This piece is the length of pipe in a DN100 gas flowmeter. It carries a removable probe at right angles to the flow. Sizes are from the pipe's axis.

- Sits between two flanges bored 100, each recessed 140.5 x 3, inside M16 studs on a 180 circle. At most 120 mm long.
- Sites cut gaskets from 4 mm sheet to suit it.
- Probe: 18 mm across, on a 55 mm square plate whose underside lies 65 mm from the axis. Weld beads under the plate stay within 26 mm across and under 4 mm proud.
- Four M6 screws on a 43 mm square enter 8.4 mm.
- A 3 x 10 spring pin, 22.5 mm downstream of the probe's axis, stands 3 mm proud.
- A graphite ring 30 x 35 x 3 must end up 2 mm thick under the plate.
- Dry gas at 16 bar, proof 24, -40 to 220 °C.
- 2,000 a year.

The ring has to line up with the flanges, hold 24 bar and give the probe a flat, sealed seat. It is 304, turned from hollow bar, because most of it is round; the seat, its holes and the graphite's groove are milled.

The outside is 140, for 0.25 mm of play all round in the recess. The bore matches the flanges at 100. A groove from 107 to 131, 3 deep, leaves 1 mm of gasket proud to be squeezed. The land inside it is the thinnest wall round the bore, 3.5 mm: 2.4 × 50 / 3.5 = 34 MPa.

The seat is a flat 55.4 wide between shoulders. Its 2 mm groove, 29.5 to 35.5, shuts the graphite in while the plate stops on metal. A 26 x 4 recess clears the weld beads, and the 18.5 hole passes the probe. The screw holes are tapped 10.5 deep and drilled 13.5; their points stop 4.4 mm short of the bore, so no thread opens into the gas.

CAD program (FreeCAD, mm):

```python
"""Body. The pipe's axis is z, the probe's seat faces +y and the gas flows toward -z."""

import math
import FreeCAD as App
import Part
from FreeCAD import Vector

BODY_D, BORE_D, BODY_L, BODY_EDGE = 140, 100, 108, 0.5
GASKET_OD, GASKET_ID, GASKET_DEPTH = 131, 107, 3
SEAT_H = 65  # flat for the stem plate, above the pipe's axis
PROBE_HOLE = 18.5
SEAL_OD, SEAL_ID, SEAL_DEPTH = 35.5, 29.5, 2  # groove that shuts in the stem's graphite ring
BEAD_D, BEAD_DEPTH = 26, 4  # room for the welds under the plate
DOWEL_D, DOWEL_L = 3, 10  # spring pins
DOWEL_Y = 22.5
DOWEL_OUT = 3
BOLT_D = 6
BOLT_PITCH = 43
BOLT_TAP = (BOLT_D, 1, 10.5, 13.5)  # tapped holes: thread, pitch, depth tapped, depth drilled
PLATE_W = 55
PLATE_PLAY = 0.4


def lean(length, angle):
    return length * math.tan(math.radians(angle))


def point(d):
    """Length of a 118 degree drill's point."""
    return lean(d / 2, 31)


def ring(outside, inside, height):
    return Part.makeCylinder(outside / 2, height).cut(Part.makeCylinder(inside / 2, height))


def drilled(d, depth):
    """The room of a blind drilled hole, down from z = 0."""
    hole = Part.makeCylinder(d / 2, depth, Vector(0, 0, -depth))
    tip = Part.makeCone(0, d / 2, point(d), Vector(0, 0, -depth - point(d)))
    return hole.fuse(tip)


def tapped(d, pitch, tap_depth, depth):
    """The room of a blind tapped hole, down from z = 0."""
    thread = Part.makeCylinder(d / 2, tap_depth, Vector(0, 0, -tap_depth))
    return thread.fuse(drilled(d - pitch, depth)).removeSplitter()


end = BODY_L / 2
seat = App.Placement(Vector(0, SEAT_H, 0), App.Rotation(Vector(1, 0, 0), -90))

body = Part.makeCylinder(BODY_D / 2, BODY_L, Vector(0, 0, -end))
body = body.cut(Part.makeCylinder(BORE_D / 2, BODY_L, Vector(0, 0, -end)))
body = body.makeChamfer(BODY_EDGE, [e for e in body.Edges if isinstance(e.Curve, Part.Circle)])
for z in (-end, end - GASKET_DEPTH):
    body = body.cut(ring(GASKET_OD, GASKET_ID, GASKET_DEPTH).translated(Vector(0, 0, z)))

width = PLATE_W + PLATE_PLAY
rooms = [
    Part.makeBox(BODY_D, width, BODY_D / 2, Vector(-BODY_D / 2, -width / 2, 0)),
    ring(SEAL_OD, SEAL_ID, SEAL_DEPTH).translated(Vector(0, 0, -SEAL_DEPTH)),
    drilled(DOWEL_D, DOWEL_L - DOWEL_OUT).translated(Vector(0, DOWEL_Y, 0)),
    Part.makeCylinder(BEAD_D / 2, BEAD_DEPTH, Vector(0, 0, -BEAD_DEPTH)),
    Part.makeCylinder(PROBE_HOLE / 2, SEAT_H, Vector(0, 0, -SEAT_H)),
]
for x in (-BOLT_PITCH / 2, BOLT_PITCH / 2):
    for y in (-BOLT_PITCH / 2, BOLT_PITCH / 2):
        rooms.append(tapped(*BOLT_TAP).translated(Vector(x, y, 0)))
for room in rooms:
    body = body.cut(room.transformed(seat.toMatrix()))

result = body.removeSplitter()
Part.show(result)
```
